Two parallel thigh bars of a leg exerciser must be tied together so that they move as one. The tie passes under the patient's thigh.

The bars are 23 mm steel tubes with axes 260 mm apart. Measured along them from the knee axis, you have 149 to 201 mm; straps and hinges take the rest. A plastic trough hangs between the bars and reaches 50 mm below their axes, with straps under it, and sways a little. Stay at least 20 mm clear of its lowest point, and go no deeper than 110 mm below the axes.

The hip holds only one of the bars, so the frame racks with up to 21 N m. Bare hands reach under it. The tie is permanent. Quantity: 600 a year.

A straight tie would cross the trough, so this one is a curved strip that hangs below it. It is laser-cut from 5 mm S355, 44 mm wide, and rolled to a single inside radius of 136 mm. Rolling needs no tool of its own.

With that radius its inner face passes 87 mm under the bars' axes, 37 mm below the trough, and its outer face reaches 92 mm. The ends rise to meet the tubes' surfaces, where they are welded.

The width lies along the bars because racking works in that direction. Edgewise the strip has 5 x 44²/6 = 1,613 mm³, so 21 N m gives 13 MPa; if the curve takes it all as twist, it is about 60 MPa. It is tumbled before welding to break the laser-cut edges for the hands that reach under, and chrome plated with the frame.

The part in FreeCAD (millimetres):

```python
"""Thigh brace. It is rolled about x, which runs along the bars from the knee toward the hip.

The origin is the centre of its curve, 49 mm above the bars' axes, at the strip's edge toward the knee, 150 mm from the knee axis.
"""

import math
import FreeCAD as App
import Part
from FreeCAD import Vector

X = Vector(1, 0, 0)


def sin(angle):
    return math.sin(math.radians(angle))


def cos(angle):
    return math.cos(math.radians(angle))


FRAME_Y = 130  # both side frames, from the middle
THIGH_D = 23
BRACE_W = 44
BRACE_T = 5
BRACE_R = 136
BRACE_CENTRE = math.sqrt((BRACE_R + BRACE_T / 2) ** 2 + (THIGH_D / 2) ** 2 - FRAME_Y**2)  # above the thigh bars
BRACE_ANGLE = math.degrees(math.atan2(FRAME_Y, BRACE_CENTRE) - math.atan2(THIGH_D / 2, BRACE_R + BRACE_T / 2))


def trough(radius, angle, thickness):
    """The section of a rolled strip that hangs under the origin, this far round to each side; the radius is its inside."""
    outer = radius + thickness
    left, right = Vector(0, -sin(angle), -cos(angle)), Vector(0, sin(angle), -cos(angle))
    edges = [
        Part.Arc(left * outer, Vector(0, 0, -outer), right * outer).toShape(),
        Part.LineSegment(right * outer, right * radius).toShape(),
        Part.Arc(right * radius, Vector(0, 0, -radius), left * radius).toShape(),
        Part.LineSegment(left * radius, left * outer).toShape(),
    ]
    return Part.Face(Part.Wire(edges))


brace = trough(BRACE_R, BRACE_ANGLE, BRACE_T).extrude(X * BRACE_W)

result = brace
Part.show(result)
```
